- This arm carries a whole 35 kV fuse cutout, 21.3 kg, from a crossarm on an overhead line.
- Datum: the insulator's axis at mid-height.
- Inner end: joins the rear of a steel clamp, 50.5 mm in outside radius and 35 mm high. The clamp is bare metal for 37 degrees either side of the middle.
- Outer end: lies on a level bracket plate with two M12 bolts, 30 mm apart in a line that runs away from the insulator.
- Once bolted down, the insulator must lean forward 15 to 25 degrees.
- Sheds of 72.5 mm radius begin about 35 mm above and below the datum.
- Worst load: the falling fuse carrier stops with a knock estimated at 130 N·m, on top of the weight.
- Outdoors without cover, -30 to +40 C. 3,000 a year.

One bend sets the lean. The outer end slopes 20 degrees, the middle of the allowed range, so a level bracket tips the insulator forward by that much.

It is laser-cut from 10 mm S355MC, a cold-forming grade, bent once with a 12 mm inside radius, welded to the clamp and then galvanised. The inner end is cut to the clamp's 50.5 mm radius, so the weld has no wide gap to fill. At 50 mm wide it leaves about 5 mm of the bare metal on each side for the fillets. The bend lies 80 mm from the axis, just past the shed rims.

The 14 mm holes give the M12 bolts some play, and they are also the weakest section. There the knock gives 130,000 / (36 x 10² / 6) = 217 MPa, against a yield of 355. The weight comes on top. With all of its 209 N on the insulator's axis, 133 mm from the nearer hole, it adds 28 N·m, or 46 MPa. That makes 263 MPa on a rigid crossarm. An 8 mm plate would see 411 MPa, 16% past yield. The contacts and the carrier bring the weight somewhat forward of the axis, but it could hang (355 x 600 - 130,000) / 209 = 397 mm from the hole before the 10 mm plate yields. The knock is an estimate, and a drop test still has to settle it.

CAD program (build123d, mm):

```python
"""Tang."""

from math import cos, radians, sin
from build123d import *

WAIST_D = 88
SLEEVE_T = 1.5
CLAMP_T = 5
CLAMP_R = WAIST_D / 2 + SLEEVE_T
TANG_T, TANG_W, TANG_KNEE, TANG_L, TILT = 10, 50, 80, 110, 20  # in service the insulator leans forward by TILT
MOUNT_D, MOUNT_HOLES = 14, (58, 88)  # for the M12 bolts of the crossarm bracket


def polar(start, length, angle):
    return start[0] + length * cos(radians(angle)), start[1] + length * sin(radians(angle))


def bent(points, thickness, radius):
    """Section of a bent strip; the metal lies left of the line."""
    with BuildSketch() as section:
        with BuildLine():
            FilletPolyline(*points, radius=radius)
            offset(amount=thickness, side=Side.LEFT)
        make_face()
    return section.sketch


knee = (-TANG_KNEE, 0)
slope = Plane(Pos(-TANG_KNEE, 0, 0) * Rot(0, -TILT, 0))
with BuildPart() as part:
    with BuildSketch(Plane.XZ):
        add(bent([(-CLAMP_R + CLAMP_T, 0), knee, polar(knee, TANG_L, 180 + TILT)], TANG_T, TANG_T + 12))  # 12 inside
    extrude(amount=TANG_W / 2, both=True)
    fillet(part.edges().filter_by(Axis(slope.origin, slope.z_dir)).group_by(Axis.X)[0], 15)
    Hole(CLAMP_R + CLAMP_T)
    with BuildSketch(slope):
        with Locations(*[(-x, 0) for x in MOUNT_HOLES]):
            Circle(MOUNT_D / 2)
    extrude(amount=-TANG_T, mode=Mode.SUBTRACT)

result = part.part
```
